A ring-shaped nozzle surrounds the propeller of an underwater thruster and has to be carried from the motor housing behind it. Distances run forward from the housing's front flange.
- Housing: flange 48 mm across, with three M3 screws evenly spaced on a 42 mm circle; a barrel of 30 mm diameter stands out of its middle.
- Nozzle: 82 mm outside diameter, mouth at 36 mm, with three radial M3 threads at 46 mm, in line with the housing's screws.
- Water enters the nozzle through the space between housing and mouth, which must stay as open as possible.
- The blades run about 1 mm inside the nozzle, so it has to stay centred.
- Thrust: 30 N running, about 62 N at peak torque, either way.
- Sea water to 80 m.
- 10 a year.

Three screws behind and three in front call for three arms. A flat star with its arms folded up is one laser-cut blank and three bends, and blocks little water: three arms of 14 mm take about a sixth of the circle they stand on.

The hub is a 48 mm disc to match the flange, bored 30.3 mm so that it centres on the barrel. The housing's own screws hold it. Each arm runs out, turns forward on a 4 mm inner radius and lies on the nozzle at 41 mm from the axis. It is 51 mm high, with a 3.4 mm hole at 46 mm.

In 3 mm 5052 the arms are stiff enough. If all the peak thrust came through the nozzle, each would take 21 N about 18.5 mm outside the hub: 390 N mm on 14 x 3² / 6 = 21 mm³, or 19 MPa. The tilt that follows moves the arm's end by some 0.08 mm, against 1 mm of blade clearance. Tumbling rounds the edges, and anodising, here in red, protects it from the sea.

The part in CadQuery (millimetres):

```python
"""Duct spider."""

import cadquery as cq

CLEAR = {3: 3.4, 4: 4.5, 5: 5.5, 6: 6.6, 8: 9}  # clearance holes, ISO 273
CAN_D = 48
CAN_L = 74
NOSE_FLANGE = 4
NOSE_D = 30
NOSE_PCD = 42
DUCT_D = 82
SPIDER_T, SPIDER_R, SPIDER_ARM, SPIDER_Z, SPIDER_L = 3, 4, 14, CAN_L + NOSE_FLANGE, 51
SPIDER_BORE, DUCT_SCREW_Z = NOSE_D + 0.3, 124

ARMS = (0, 120, 240)

r, t = DUCT_D / 2, SPIDER_T
arm = (
    cq.Workplane("XZ")
    .moveTo(0, 0)
    .lineTo(r - SPIDER_R, 0)
    .tangentArcPoint((r + t, t + SPIDER_R), relative=False)
    .lineTo(r + t, SPIDER_L)
    .lineTo(r, SPIDER_L)
    .lineTo(r, t + SPIDER_R)
    .tangentArcPoint((r - SPIDER_R, t), relative=False)
    .lineTo(0, t)
    .close()
    .extrude(SPIDER_ARM / 2, both=True)
)
arm = arm.cut(
    cq.Workplane("YZ", origin=(r, 0, DUCT_SCREW_Z - SPIDER_Z)).circle(CLEAR[3] / 2).extrude(t)
)

piece = cq.Workplane("XY").circle(CAN_D / 2).extrude(t)
for angle in ARMS:
    piece = piece.union(arm.rotate((0, 0, 0), (0, 0, 1), angle))
piece = piece.cut(cq.Workplane("XY").circle(SPIDER_BORE / 2).extrude(t))
piece = piece.cut(
    cq.Workplane("XY")
    .polarArray(NOSE_PCD / 2, 0, 360, len(ARMS))
    .circle(CLEAR[3] / 2)
    .extrude(t)
)

result = piece
```
